A vertical steering shaft joins a worm wheel to the leg of a rover's wheel; eight are needed a year. With heights in mm from the middle of the worm wheel's teeth, it runs in 15 x 32 x 9 bearings at -27 to -18 and 16 to 25, between which 15 mm bore spacers and the keyed 15 mm worm wheel (-15 to 6) fill the space. Below, a 25 mm lip seal wipes it at about -30, and the leg's collar, with a 15 mm bore and a 5 mm keyway, reaches from -69 to -34.5 and must stay seated without play; above, at 41, it turns the 6 mm shaft of an angle sensor. It passes 6 Nm, and takes 200 N sideways at the ground, 279 below the datum, in sandy surroundings.

The sideways push governs. At the lower bearing it makes 200 × 0.2565 = 51 Nm, or 155 MPa in the 15 mm section, so I turn the shaft from quenched and tempered 42CrMo4 and nickel it. Both bearing seats and the seal's land are turned in one chucking.

A 25 mm shoulder does two jobs: the seal runs on it, and the collar is drawn up against its underside. The push tilts that face with 49 Nm, which needs about 11 kN to keep it shut. The lower end is therefore 12 mm, for an M12x1 nut that gives 22 kN. In the 10.5 mm thread relief, that is 254 MPa.

The lower bearing is a light press fit, while the upper seat is 14.98 mm, so its bearing slides on last. A second M12 end clamps the stack. Two keyseats, 5 x 18 mm, carry the torque, and the 10 mm nose has a reamed 6 mm socket with a cross M3 for the sensor.

The part in build123d (millimetres):

```python
"""Spindle."""

from collections import defaultdict, namedtuple
from build123d import *

UP = (0, 0, 1)
DOWN = (0, 0, -1)
FORE = (1, 0, 0)
AFT = (-1, 0, 0)
STANDING = (Align.CENTER, Align.CENTER, Align.MIN)
PITCH = {3: 0.5, 4: 0.7, 5: 0.8, 6: 1, 12: 1.75}
CLEAR = {3: 3.4, 4: 4.5, 5: 5.5}
SINK = 2.24  # ISO 10642 head, in diameters
KEY_DEPTH = {3: (1.8, 1.4), 5: (3, 2.3), 6: (3.5, 2.8)}  # DIN 6885: in the shaft, in the hub
K6 = 0.012
G6 = 0.02
LEAD_IN = 0.5
Bore = namedtuple("Bore", "at along d depth kind blind", defaults=("plain", False))
Turned = namedtuple("Turned", "start outer inner edge", defaults=((), LEAD_IN))
Groove = namedtuple("Groove", "d z0 z1")
Keyseat = namedtuple("Keyseat", "shaft width length z")
HEAD_TOP = 25
HEAD_FOOT = -33
STEER_BEARINGS = (-27, HEAD_TOP - 9)
STEER_SHAFT = 6
COLLAR_TOP = HEAD_FOOT - 1.5
COLLAR_SEAT = -69
SPINDLE_SHOULDER = 25
NOSE_D, NOSE_END, NOSE_SET = 10, 16, 12  # the nose under the sensor: its diameter, then its end and its cross screw above HEAD_TOP
SPINDLE_RELIEFS = (Groove(10.5, COLLAR_SEAT - 0.5, COLLAR_SEAT + 1.5), Groove(10.5, HEAD_TOP - 1.5, HEAD_TOP + 0.5))
SPINDLE = Turned(COLLAR_SEAT - 15, [(12, SPINDLE_RELIEFS[0].z1), (15 - G6, COLLAR_TOP), (SPINDLE_SHOULDER, STEER_BEARINGS[0] - 1), (20, STEER_BEARINGS[0]),
                                   (15 + K6, STEER_BEARINGS[0] + 9), (15 - G6, SPINDLE_RELIEFS[1].z0), (12, HEAD_TOP + 8), (NOSE_D, HEAD_TOP + NOSE_END)])
SPINDLE_KEYS = (Keyseat(15, 5, 18, -54), Keyseat(15, 5, 18, -5.5))


def sensor_socket(face):
    return [Bore((0, 0, face + NOSE_END), DOWN, STEER_SHAFT, 8, "ream", True), Bore((NOSE_D / 2, 0, face + NOSE_SET), AFT, 3, 2.5, "tap")]


def contour(shape, inside=False):
    """The (r, z) corners along the outside or the bore of a turned shape, with its edges chamfered."""
    steps, sign, c = (shape.inner, -1, shape.edge) if inside else (shape.outer, 1, shape.edge)
    points, z = [], shape.start
    for k, (d, end) in enumerate(steps):
        r = d / 2
        first, last = k == 0 or sign * (d - steps[k - 1][0]) > 2 * c, k == len(steps) - 1 or sign * (d - steps[k + 1][0]) > 2 * c
        blend = k > 0 and abs(d - steps[k - 1][0]) < 2 * c
        points += [(r - sign * c, z), (r, z + c)] if first else [(r, z + c * blend)]
        points += [(r, end - c), (r - sign * c, end)] if last else [(r, end)]
        z = end
    return points


def section(shape):
    bore = contour(shape, True) or [(0, shape.start), (0, shape.outer[-1][1])]
    with BuildSketch(Plane.XZ) as half:
        Polygon(*contour(shape), *bore[::-1], align=None)
    return half.sketch


def drilled(bore):
    """Size and depth of the drill that starts a hole."""
    if bore.kind == "tap":
        return bore.d - PITCH[bore.d], bore.depth + 3 * PITCH[bore.d] * bore.blind
    if bore.kind == "ream":
        return round(bore.d - 0.2, 1), bore.depth + 1 * bore.blind
    return CLEAR[bore.d] if bore.kind == "sink" else bore.d, bore.depth


def drill(holes):
    alike = defaultdict(list)
    for bore in holes:
        alike[bore._replace(at=None, along=None)].append(Plane(bore.at, z_dir=bore.along).location)
    for bore, mouths in alike.items():
        d, depth = drilled(bore)
        with Locations(*mouths):
            Cylinder(max(d, bore.d) / 2, bore.depth, align=STANDING, mode=Mode.SUBTRACT)
            if bore.kind == "sink":
                Cone(SINK * bore.d / 2, bore.d / 2, (SINK - 1) * bore.d / 2, align=STANDING, mode=Mode.SUBTRACT)
            if bore.kind == "ream":
                Cone(bore.d / 2 + 0.3, bore.d / 2 - 0.2, 0.5, align=STANDING, mode=Mode.SUBTRACT)
            if bore.blind:
                Cylinder(d / 2, depth, align=STANDING, mode=Mode.SUBTRACT)
                with Locations((0, 0, depth)):
                    Cone(d / 2, 0, 0.3 * d, align=STANDING, mode=Mode.SUBTRACT)


def groove(g, out_to):
    with BuildSketch(Plane.XY.offset(g.z0)) as ring:
        Circle(out_to / 2)
        Circle(g.d / 2, mode=Mode.SUBTRACT)
    extrude(ring.sketch, g.z1 - g.z0, mode=Mode.SUBTRACT)


def key_floor(key):
    return key.shaft / 2 - KEY_DEPTH[key.width][0]


def keyseat(key):
    with BuildSketch(Plane((key_floor(key), 0, key.z), UP, FORE)) as slot:
        SlotOverall(key.length, key.width)
    extrude(slot.sketch, key.width, mode=Mode.SUBTRACT)


with BuildPart() as p:
    revolve(section(SPINDLE), Axis.Z)
    for relief in SPINDLE_RELIEFS:
        groove(relief, 13)
    for key in SPINDLE_KEYS:
        keyseat(key)
    drill(sensor_socket(HEAD_TOP))

result = p.part
```
